This is the body between the two end blocks of an electric rod cylinder. 400 are needed a year. Datum: cylinder axis and front face.

- The end blocks are 95 mm square with R9 corners and stand 308 mm apart. Each has a spigot 72.96 mm across and 3 mm long.
- Four M10 screws on a 72 mm square enter 28.5 mm at the front and 17.5 mm at the rear.
- A 68 mm carrier travels inside. Its four sliders, 10.08 mm wide with tips at radius 40.8 mm, point to the corners and stop it turning against 20.5 Nm.
- A seal in a 2 mm wide groove of each end block follows a 76 mm square with R25 corners and must land on unbroken metal.
- Switches 5 mm wide and 4.6 mm high sit in pairs, 9 mm apart, and must be adjustable along the body. A 2.6 mm lead passes beneath them.
- Soft strips close the rest of each switch groove. Their backs are 5.8 mm wide and sit on its bevelled lips.
- An M8 breather plug sits on the left side seen from the front, 195 mm from the front and 13.8 mm above the axis. Its hole must open into the bore, to pass the stroke's air and to let the carrier be greased.

Nearly everything asked for runs the full length: bore, slider tracks, switch grooves and screw positions. An extrusion in 6063-T6 gives them all in one section, and only the ends and one side port need machining.

The bore is 70 mm, 1 mm clear of the carrier all round. The tracks are 10.4 mm wide and reach radius 41.1 mm, so the sliders have 0.32 mm of side play and 0.3 mm at their tips. Each slider presses with 20.5 Nm / 4 / 38 mm = 135 N.

The switch grooves are T-slots with a 5.2 mm neck, 6.5 mm wide inside and 5 mm deep. A 3 mm channel below each takes the lead and still leaves 4.7 mm of wall to the bore. All four sides carry a pair.

Cores of 8.5 mm in the corners are the tap drill for M10; they are tapped 31 mm deep in front and 24 mm behind. Eight 7 mm holes take out metal where the section is thick. Both ends are bored to 73 mm, 3.5 mm deep, to centre the blocks. Bores of just the spigots' 3 mm, with 0.1 mm of tolerance either way on each length, could let a spigot bottom while the end faces still stand 0.2 mm apart at the seal. The extra 0.5 mm leaves at least 0.3 mm of room beyond each spigot.

The part in CadQuery (millimetres):

```python
"""Body profile."""

import cadquery as cq

BODY, CORNER = 95, 9
HALF = BODY / 2
TIE = 36  # ISO 15552 size 80: M10 on a 72 square
TIE_D, TIE_DRILL = 10, 8.5
CAP_L = 52
X_BLOCK = 360
X_PROFILE = CAP_L
PROFILE_L = X_BLOCK - X_PROFILE
BORE, PILOT, PILOT_L = 70, 73, 3.5  # 0.5 deeper than the spigots are long, so that the end faces close on the seal
EDGE = 0.3
TRACK_W, TRACK_R = 10.4, 41.1
VOID_D, VOID_AT = 7, (41, 25)
GROOVE_AT, GROOVE_MOUTH = 4.5, 5.8
GROOVE_NECK, GROOVE_LIP, GROOVE_W, GROOVE_DEPTH = 5.2, 1.5, 6.5, 5  # the T-slot of drop-in cylinder switches
LEAD_WAY_W, LEAD_WAY_DEPTH = 3, 8  # a channel for the lead under the T-slot, which goes on through the rear end block
GREASE_Y, GREASE_PORT_Z = 13.8, 195
GREASE_D, GREASE_DEPTH = 8, 20


def rounded_bars(spots, length, width, radius):
    """Bars along the whole profile, with rounded corners."""
    return (
        cq.Workplane("XY")
        .pushPoints(spots)
        .box(length, width, PROFILE_L, centered=(True, True, False))
        .edges("|Z")
        .fillet(radius)
    )


def tie_holes(z, d, depth):
    return (
        cq.Workplane("XY", origin=(0, 0, z))
        .rect(2 * TIE, 2 * TIE, forConstruction=True)
        .vertices()
        .circle(d / 2)
        .extrude(depth)
    )


# the grooves and voids of one side
mouths = [(HALF, s * GROOVE_AT) for s in (1, -1)]
slots = [(HALF - (GROOVE_DEPTH + GROOVE_LIP) / 2, s * GROOVE_AT) for s in (1, -1)]
voids = [(VOID_AT[0], s * VOID_AT[1]) for s in (1, -1)]
bevels = cq.Workplane("XY").pushPoints(mouths).polygon(4, GROOVE_MOUTH).extrude(PROFILE_L)
side = (
    cq.Workplane("XY")
    .pushPoints(mouths)
    .rect(4 * GROOVE_LIP, GROOVE_NECK)
    .extrude(PROFILE_L)
    .union(bevels)  # bevels the lips as a seat for the strip
    .union(rounded_bars(mouths, 2 * LEAD_WAY_DEPTH, LEAD_WAY_W, 1))
    .union(rounded_bars(slots, GROOVE_DEPTH - GROOVE_LIP, GROOVE_W, 0.4))
    .union(cq.Workplane("XY").pushPoints(voids).circle(VOID_D / 2).extrude(PROFILE_L))
)

# the bore, with a pilot at each end and a lead-in on each edge
r_bore, r_pilot = BORE / 2, PILOT / 2
bore = (
    cq.Workplane("XZ")
    .polyline([
        (0, 0),
        (r_pilot + EDGE, 0),
        (r_pilot, EDGE),
        (r_pilot, PILOT_L),
        (r_bore + EDGE, PILOT_L),
        (r_bore, PILOT_L + EDGE),
        (r_bore, PROFILE_L - PILOT_L - EDGE),
        (r_bore + EDGE, PROFILE_L - PILOT_L),
        (r_pilot, PROFILE_L - PILOT_L),
        (r_pilot, PROFILE_L - EDGE),
        (r_pilot + EDGE, PROFILE_L),
        (0, PROFILE_L),
    ])
    .close()
    .revolve(360, (0, 0, 0), (0, 1, 0))
)

piece = rounded_bars([(0, 0)], BODY, BODY, CORNER).cut(bore)

track = rounded_bars([(0, 0)], 2 * TRACK_R, TRACK_W, 0.4)
for angle in (45, -45):
    piece = piece.cut(track.rotate((0, 0, 0), (0, 0, 1), angle))

for angle in (0, 90, 180, 270):
    piece = piece.cut(side.rotate((0, 0, 0), (0, 0, 1), angle))

grease_port = (
    cq.Workplane("YZ", origin=(HALF, GREASE_Y, GREASE_PORT_Z))
    .circle(GREASE_D / 2)
    .extrude(-GREASE_DEPTH)
)

result = (
    piece
    .cut(tie_holes(0, TIE_DRILL, PROFILE_L))
    .cut(tie_holes(0, TIE_D, 31))
    .cut(tie_holes(PROFILE_L, TIE_D, -24))
    .cut(grease_port)
)
```
